On a robot arm, a corrugated conduit with the motor cables is held at its two ends only, and it tugs there at every move. This is the removable half of the clamp; the fixed half lies in a pocket of the casting.

Datum is the conduit's axis, which lies in the split face. The conduit is 42.5 mm over its crests and 38.5 mm in its valleys, of soft polyurethane. The fixed half is 20 mm long and has two holes for M6 screws, 27 mm to each side of the axis, with threads in the casting below. The pocket is 68.2 mm wide, but at one of the conduit's two ends it has a wall on one side only. A sheet cover closes it 26.4 mm above the split.

The conduit mustn't slip under a 100 N pull, nor be cut where it bends out of the clamp. It is fitted with the cables already laid. Expect spatter dust. 800 a year.

Friction on soft polyurethane isn't a safe hold, so the clamp has to lock by shape. In the middle of the half bore stands a rib 2 mm wide, cut to 38.5 mm, which drops into a valley of the conduit. On both sides of it the bed is 41.5 mm, 1 mm less than the crests, so the conduit is also squeezed and can't rattle. Each mouth opens with a 1.5 mm flare, so no edge cuts it where it bends out.

The block is 68 x 25 x 20 mm. It slides into the pocket with 0.1 mm to each wall, and two walls keep it square. Where one is missing, the screws do: 0.3 mm of play round each, 54 mm apart, lets it turn by about 0.6 degrees at most. At 25 mm high it leaves 1.4 mm under the cover and 4.25 mm of wall over the bed. The two M6 heads must stay below the top, so their seats are 11 mm wide and 7 deep.

At 800 a year I mill it from sawn 6061-T6; a die wouldn't pay. Black anodising protects it from the spatter dust.

The model, in FreeCAD:

```python
"""Conduit cap. The conduit's axis is z, the split face is y = 0, and the top faces +y."""

import FreeCAD as App
import Part
from FreeCAD import Vector

CONDUIT_D, CONDUIT_ROOT = 42.5, 38.5  # annular corrugated robot conduit of nominal size 36, over its crests and in its valleys
CLAMP_W = 68
CLAMP_T = 20
CLAMP_H = 25
CLAMP_PITCH = 54
CLAMP_SINK = 7
CLAMP_SQUEEZE, CLAMP_RIB, CLAMP_FLARE = 1, 2, 1.5  # a clamp squeezes the crests, locks in a valley with its rib, and has flared mouths

CLEAR = {3: 3.4, 4: 4.5, 5: 5.5, 6: 6.6, 8: 9, 10: 11, 12: 13.5, 16: 17, 20: 22}

rib = Part.makeCylinder(CONDUIT_ROOT / 2, CLAMP_T, Vector(0, 0, -CLAMP_T / 2))
bed_r = (CONDUIT_D - CLAMP_SQUEEZE) / 2
beds = []
for way in (1, -1):
    axis = Vector(0, 0, way)
    beds.append(Part.makeCylinder(bed_r, (CLAMP_T - CLAMP_RIB) / 2, axis * (CLAMP_RIB / 2), axis))
    beds.append(Part.makeCone(bed_r, bed_r + CLAMP_FLARE, CLAMP_FLARE, axis * (CLAMP_T / 2 - CLAMP_FLARE), axis))
conduit = rib.multiFuse(beds).removeSplitter()
conduit.rotate(Vector(0, 0, 0), Vector(0, 0, 1), -90)  # keeps the seams off the split face

half = Part.makeBox(CLAMP_W, CLAMP_H, CLAMP_T, Vector(-CLAMP_W / 2, 0, -CLAMP_T / 2))
half = half.cut(conduit)

for x in (-CLAMP_PITCH / 2, CLAMP_PITCH / 2):
    screw_hole = Part.makeCylinder(CLEAR[6] / 2, CLAMP_H + 0.5, Vector(x, CLAMP_H, 0), Vector(0, -1, 0))
    screw_seat = Part.makeCylinder(11 / 2, CLAMP_SINK, Vector(x, CLAMP_H, 0), Vector(0, -1, 0))
    half = half.cut(screw_hole).cut(screw_seat)

result = half.removeSplitter()
Part.show(result)
```
